When the control supply is dead, a lineman on the ground charges the breaker's closing spring with a hook stick. He pulls this lever down several times, and a spring lifts it again.

- It sits on a shaft end 16 mm across with two flats 11 mm apart, which at rest slope up at 27°, along the lever. A hub behind it, 22 mm across and 24 mm long, passes the torque to the shaft.
- The shaft asks up to 34 N m. The stick's pull, straight down, may not exceed 250 N.
- The lever rests 27° above the horizontal and swings down by 45°.
- At the end of its swing it may take a single pull of 500 N.
- The hook must not slip off during a stroke.
- A coloured tag, 46 x 29 mm, lies lengthwise on its face, held by two 3 mm rivets 37 mm apart.
- Sun, rain and frost, without upkeep.
- Yearly need: 600.

The pull limit sets the length. At rest the lever stands 27° up, where the stick has the least leverage on the downward stroke. With the ring 157 mm out, 34 N m then takes 34 / (0.157 × cos 27°) = 243 N before friction, which is still to be tested. At 150 mm it would be 254 N, over the limit.

The end is a closed ring, 44 mm inside and 58 mm outside, so the hook can't slip off.

The arm is 30 mm wide, which carries the 29 mm tag, and 4 mm thick. A 500 N pull gives 78.5 N m at the shaft. The section through the bore has 569 mm³, so the stress is 138 MPa even without the hub's help; 304 yields at about 210.

The flatted bore is 0.2 mm larger than the shaft, which leaves the torque to the long hub. Flat stainless sheet is laser cut and its rivet holes are drilled; it needs no paint that a steel hook would scrape off. After the hub is welded on, the lever is passivated.

The model, in build123d:

```python
"""Charging lever, drawn level: x runs from the shaft's axis to the ring, and z = 0 is the back, where the hub is welded on."""

from math import acos, atan2, cos, degrees, dist, radians, sin
from build123d import *

def polar(centre, radius, angle):
    return (centre[0] + radius * cos(radians(angle)), centre[1] + radius * sin(radians(angle)))


def heading(start, end):
    return degrees(atan2(end[1] - start[1], end[0] - start[0]))


ZERO = (0, 0)
SIDES = (-1, 1)
SLIP = 0.2
RIVET_HOLE = 3.1
LEVER_END = (16, 11)
LEVER_W = 30
LEVER_T = 4
LEVER_HOLE = [d + SLIP for d in LEVER_END]
RING_D = 58
RING_BORE = 44
CHARGE_ARM = 157
CHARGE_TAG_AT = 107
TAG_PITCH = 37


def lever(*arms, plane=Plane.XY):
    """A lever's outline: each arm runs from one round end to another, (point, radius, point, radius)."""
    with BuildSketch() as sketch:
        for a, ra, b, rb in arms:
            way, spread = heading(a, b), degrees(acos((ra - rb) / dist(a, b)))
            with BuildLine():
                Line(polar(a, ra, way - spread), polar(b, rb, way - spread))
                ThreePointArc(polar(b, rb, way - spread), polar(b, rb, way), polar(b, rb, way + spread))
                Line(polar(b, rb, way + spread), polar(a, ra, way + spread))
                ThreePointArc(polar(a, ra, way + spread), polar(a, ra, way + 180), polar(a, ra, way - spread))
            make_face()
    return plane * sketch.sketch


def circles(d, places=(ZERO,), plane=Plane.XY):
    with BuildSketch() as sketch:
        with Locations(*places):
            Circle(d / 2)
    return plane * sketch.sketch


def flatted(d, across, angle=0):
    """A bore with two flats."""
    with BuildSketch() as sketch:
        Circle(d / 2)
        Rectangle(d, across, rotation=angle, mode=Mode.INTERSECT)
    return sketch.sketch


THROUGH = dict(amount=1200, both=True, mode=Mode.SUBTRACT)


def pair(pitch, middle=0):
    return [(middle + s * pitch / 2, 0) for s in SIDES]


with BuildPart() as arm:
    extrude(lever((ZERO, LEVER_W / 2, (CHARGE_ARM, 0), LEVER_W / 2)), LEVER_T)
    extrude(circles(RING_D, [(CHARGE_ARM, 0)]), LEVER_T)
    extrude(circles(RING_BORE, [(CHARGE_ARM, 0)]), **THROUGH)
    extrude(circles(RIVET_HOLE, pair(TAG_PITCH, CHARGE_TAG_AT)), **THROUGH)
    extrude(flatted(*LEVER_HOLE), **THROUGH)

result = arm.part
```
